A stacker's drive wheel hangs from a sprung arm, and two of these lugs carry the arm down to its pivot. From the pivot axis, the arm plate's underside is 272 mm up; a 12 mm cross web starts 120 mm ahead and 170 mm up; a fixed wall stands 33 mm behind. The lug holds a pressed-in bush of 25 mm outside diameter, whose flange bears on the lug's outer face, 130 mm from the truck's centre line. The arm swings 4 degrees down and 2 up, and the lug must end the downward swing against a deck edge 60 mm ahead and 70 to 90 mm up. At the pivot it sees up to 4.7 kN fore and aft together with 2.3 kN sideways. 400 are needed a year.

The lug has to pass between wall and deck edge, so its neck is narrow just where it bends. I cut it from 20 mm S355 plate. At the neck, about 108 mm above the pivot, it is 60 mm wide. Fore and aft, 4.7 kN x 108 mm gives 42 MPa; sideways, 2.3 kN x 108 mm gives about 62 MPa. The sum, near 104 MPa, suits a welded part. At 12 mm thickness the sideways share alone would be about 170 MPa.

The neck's front edge leans by 4 degrees. At the bottom of the swing it therefore stands upright and meets the deck edge flat, not on a corner. Above the neck the lug widens forward to 18 mm past the web, which leaves room for a fillet weld.

The eye reaches 27 mm behind the pivot, 6 mm short of the wall. Its bore is drawn at the finished 25 mm, but the plate is cut with a 22 mm hole. That is bored and reamed in line with its partner after welding, because welding pulls the two out of line.

CAD program (CadQuery, mm):

```python
"""Arm lug. Reaches down through the deck, and leans flat on its edge at the bottom of the travel.

x runs forward and z up from the floor; the pivot axis lies at x = -25, z = 70. y = 0 is the middle of the plate's thickness.
The bore is drawn at its finished size.
"""

import math
import cadquery as cq


def sin(degrees):
    return math.sin(math.radians(degrees))


def cos(degrees):
    return math.cos(math.radians(degrees))


DECK_Z = 140
DECK_T = 20
DECK_TOP = DECK_Z + DECK_T
GEAR_WIDE = 25
GEAR_Z = 290
SLEW_Z = GEAR_Z + GEAR_WIDE + 2
SLEW_HIGH = 28
SLEW_TOP, SLEW_SEAT = SLEW_Z + SLEW_HIGH, 3
ARM_Z = SLEW_TOP - SLEW_SEAT
PIVOT_X = -25
PIVOT_Z = 70
PIVOT_BUSH = 25
ARM_LUG_T = 20
FLOAT_DOWN = 4
DECK_STOP_X = 35
WEB_X = 95
WEB_T = 12
WEB_FOOT = 240


stop = [(PIVOT_X + (DECK_STOP_X - PIVOT_X - (z - PIVOT_Z) * sin(FLOAT_DOWN)) / cos(FLOAT_DOWN), z, 20) for z in (DECK_Z - 15, DECK_TOP + 22)]
rear, front, eye = PIVOT_X - 5, WEB_X + WEB_T + 18, 27

# corners (x, z, radius)
corners = [(rear, ARM_Z, 0), (rear, DECK_TOP, 40), (PIVOT_X - eye, PIVOT_Z + eye, 40), (PIVOT_X - eye, PIVOT_Z - eye, 24), (PIVOT_X + eye, PIVOT_Z - eye, 24),
           *stop, (front, WEB_FOOT - 10, 20), (front, ARM_Z, 0)]

lug = (
    cq.Workplane("XZ")
    .polyline([(x, z) for x, z, _ in corners])
    .close()
    .moveTo(PIVOT_X, PIVOT_Z)
    .circle(PIVOT_BUSH / 2)
    .extrude(ARM_LUG_T / 2, both=True)
)
for x, z, radius in corners:
    if radius:
        lug = lug.edges(cq.selectors.NearestToPointSelector((x, 0, z))).fillet(radius)

result = lug
```
